Two starter batteries stand side by side in a tracked machine that is shaken by rough ground and blasts. Something has to keep them down.

- Each battery: 45 kg, 513 long, 223 wide, 223 high. Together they are 451 across.
- Two M10 threads in the floor lie on the batteries' middle line, 527 apart, one beyond each outer flank.
- Terminals stand 20 proud of the tops, 211 from that middle line towards one end.
- Upward jolt: 3 g net on both batteries.
- One person must be able to free the batteries with one spanner.
- Ten machines a year, one set each.

A single flat bar across both tops, pulled down by two long M10 bolts, is the least that holds two batteries. It lies on their middle line, far from the terminals, so it can't short them while it is bolted down. Loose, it is 577 of steel and can bridge them: cover the terminals before it is taken off or put on.

The bar is laser-cut from S355, 50 x 10, with round ends and two holes of 11 at 527. At 3 g the batteries push up with 90 x 9.81 x 3 = 2.65 kN, spread over 451. The moment at the middle is 1324 N x (263.5 - 112.8) mm = 200 Nm, and the section of 833 mm³ sees 240 MPa against a yield of 355. A bar 8 thick would reach 375 MPa and bend.

The round ends leave 19.5 of steel round each hole and no corners to catch a sleeve.

CAD program (OpenSCAD, mm):

```openscad
// Battery clamp.

$fn = 96;

ARMOUR = 10;  // the bar's thickness
CLEAR_10 = 11;
BATTERY_X = 806;
CLAMP_BOLTS = [[BATTERY_X, 1045], [BATTERY_X, 1572]];
WIDTH = 50;

eps = 0.01;

module holes(places, diameter) {
    for (p = places)
        translate([p[0], p[1], -eps])
            cylinder(d = diameter, h = ARMOUR + 2 * eps);
}

span = CLAMP_BOLTS[1][1] - CLAMP_BOLTS[0][1];

module bar() {
    difference() {
        linear_extrude(height = ARMOUR)
            hull()
                for (y = [-span / 2, span / 2])
                    translate([0, y])
                        circle(d = WIDTH);
        holes([[0, -span / 2], [0, span / 2]], CLEAR_10);
    }
}

bar();
```
